- Carries heat from a motor driver into the steel plate it is screwed to.
- Driver: flat face 110 × 80 mm with 3 mm corner radii, 400 g, rated for 20 A.
- Plate: 3 mm steel, painted and flat behind the whole face.
- Two M4 screws pass through the joint, 80 mm apart and 8 mm above the face's middle.
- The joint must fill small unevenness in both faces, and come apart when a driver is changed.
- Setting: closed housing without a fan, vibration from driving.
- 4,000 a year.

Two screws can't press hard faces together over 110 × 80 mm, so a soft layer has to fill the gaps. Thermally conducting silicone sheet does that. Unlike paste, it comes away clean when the driver is changed.

The sheet is only 0.5 mm thick, because its resistance to heat grows with thickness. It measures 106 × 76 mm, 2 mm inside the driver's edge all round, so that it doesn't squeeze out when pressed. That leaves about 80 cm² of contact.

Two 5 mm holes pass the M4 screws with 0.5 mm to spare all round. A steel-rule die cuts outline and holes in one stroke; the corners have 3 mm radii.

The part in FreeCAD (millimetres):

```python
"""Thermal pad. y is up, and the middle of the driver's face is at (0, 100); the plate lies on z = 0."""

import FreeCAD as App
import Part
from FreeCAD import Vector

DRIVER, DRIVER_Z, DRIVER_SCREW_Z, THERMAL_T = (34, 110, 80), 60, 108, 0.5
DRIVER_SCREWS = [(-40, DRIVER_SCREW_Z), (40, DRIVER_SCREW_Z)]


def holes(piece, spots, d):
    """Holes through the piece, along z."""
    box = piece.BoundBox
    tools = [Part.makeCylinder(d / 2, box.ZLength + 2, Vector(x, y, box.ZMin - 1)) for x, y in spots]
    return piece.cut(tools)


width, height = DRIVER[1] - 4, DRIVER[2] - 4
pad = Part.makeBox(width, height, THERMAL_T,
                   Vector(-width / 2, DRIVER_Z + DRIVER[2] / 2 - height / 2, -THERMAL_T))
pad = pad.makeFillet(3, [e for e in pad.Edges if e.BoundBox.ZLength > THERMAL_T / 2])
pad = holes(pad, DRIVER_SCREWS, 5)

result = pad
Part.show(result)
```
